- Pushes a toothed rim round by one tooth at each squeeze of a handle, then slides back over the next.
- Datum: its own pivot at (0, 0), drawn in mesh; sizes in mm.
- Rim: centre (-7, 95.4), module 1 on a 141-tooth circle, tip radius 71, root radius 69.25, V teeth with 25° flanks and gaps 1.97 wide at the pitch radius of 70.5, 10.4 thick. The tooth gaps to use are centred at 296.2° and 293.6° round that centre.
- Pivot pin: 5 diameter, in a fork 6.2 wide.
- A torsion spring round the same pin needs 2 of the fork's width. It pushes the pawl towards the rim from the side away from it.
- A 3 mm pin in the fork at (-1.6, 15.8) lifts the pawl out when it has swung 21.7° towards the rim.
- Load: 4.8 kN along the pawl.
- 8,000 a year; greased, exposed to dust.

Small teeth, an eye and a step in one thick little piece suit metal injection moulding. The steel is 42CrMo4, hardened to 52 HRC.

The pawl is a strut about 40 mm long and 5.7 mm thick, which leaves 0.5 mm in the fork. Two teeth share the 4.8 kN. Each is 0.05 mm slimmer per flank than the rim's gap, so both can drop in.

Around the eye the thickness steps down to 3.6 mm, which makes room for the spring beside it. That is the strut's smallest section: 7.0 x 3.6 mm, or 190 MPa of direct stress, to which the offset of the step adds bending. The pin's bearing pressure is 4,800 / (5 x 3.6) = 267 MPa.

The upper edge is straight near the eye, where the lifting pin meets it. The bore is 5.1 mm, so the pawl swings freely. A small flat below the eye takes the mould's gate.

The part in CadQuery (millimetres):

```python
"""Feed pawl."""

import math
import cadquery as cq

PIVOT = cq.Vector(1.5, 88.5)
FEED_PIVOT = cq.Vector(8.5, -6.9)
PAWL_T = 5.7
MODULE, TEETH, FLANK, BACKLASH = 1, 141, 25, 0.4  # even V teeth
TOOTH = 360 / TEETH
PITCH_R = MODULE * TEETH / 2
TIP_R, ROOT_R = PITCH_R + MODULE / 2, PITCH_R - 1.25 * MODULE  # stub teeth, hobbed to full depth and topped
PAWL_PIN_D = 5
FEED_GAPS = [k * TOOTH for k in (116, 115)]
FEED_WAY = 55
FEED_EYE_R = 4.5
FEED_GATE = 4.3
FEED_TOP = 3.7
FEED_BACK = -3.3
FEED_EYE_T = 3.6
FEED_STEP = 13
FEED_UNDER = [(0, FEED_BACK, 0), (14.5, FEED_BACK, 10), (21.5, -1.2, 15), (31, -1.2, 10), (38.5, -2.9, 1)]
FEED_OVER = [(28.5, 5, 3), (20.5, 5, 5), (17, FEED_TOP, 5), (0, FEED_TOP, 0)]
PAWL_PLAY, NOSE_PLAY = 0.1, 0.05


def turned(x, y, angle):
    a = math.radians(angle)
    return cq.Vector(x * math.cos(a) - y * math.sin(a), x * math.sin(a) + y * math.cos(a))


def plate(corners):
    """Straight sides through the corners, each rounded to its radius."""
    body = cq.Workplane("XY").polyline([c[:2] for c in corners]).close().extrude(-PAWL_T)
    for x, y, radius in corners:
        if radius:
            body = body.edges(cq.selectors.NearestToPointSelector((x, y, -PAWL_T / 2))).fillet(radius)
    return body


def gap_half(r):
    # Half a tooth gap; the involute flanks are drawn straight
    return math.pi * MODULE / 4 + BACKLASH / 2 + (r - PITCH_R) * math.tan(math.radians(FLANK))


def nose(gaps, pivot):
    """Corners of a pawl's teeth in these gaps of the rim, from the first driving face round to the last back."""
    tip, root = ROOT_R + 0.2, TIP_R + 0.25
    spots = [
        PIVOT - pivot + turned(r, side * (gap_half(r) - NOSE_PLAY), gap)
        for gap in gaps
        for r, side in ((root, 1), (tip, 1), (tip, -1), (root, -1))
    ]
    return [(spot.x, spot.y, 0.3) for spot in spots]


def on_strut(along, across, radius=0):
    point = turned(along, across, FEED_WAY)
    return (point.x, point.y, radius)


def at_eye_rim(edge):
    center = edge.Center()
    return abs(math.hypot(center.x, center.y) - FEED_EYE_R) < 1e-4


eye = (
    cq.Workplane("XY")
    .circle(FEED_EYE_R)
    .extrude(-PAWL_T)
    .rotate((0, 0, 0), (0, 0, 1), FEED_WAY)
)

pawl = (
    plate([*[on_strut(*c) for c in FEED_UNDER], *nose(FEED_GAPS, FEED_PIVOT), *[on_strut(*c) for c in FEED_OVER]])
    .union(eye)
    .edges("|Z")
    .filter(at_eye_rim)
    .fillet(2)
)

# a flat for the mould's gate
gate = (
    cq.Workplane("XZ", origin=(0, -FEED_GATE, 0))
    .rect(2 * FEED_EYE_R, 3 * PAWL_T)
    .extrude(FEED_EYE_R)
)

# room for its spring
spring_room = (
    cq.Workplane("XY")
    .box(40, 20, PAWL_T, centered=(False, True, False))
    .translate((FEED_STEP - 40, 0, -FEED_EYE_T - PAWL_T))
    .rotate((0, 0, 0), (0, 0, 1), FEED_WAY)
)

result = (
    pawl.cut(gate)
    .cut(spring_room)
    .faces(">Z")
    .workplane(origin=(0, 0, 0))
    .hole(PAWL_PIN_D + PAWL_PLAY)
)
```
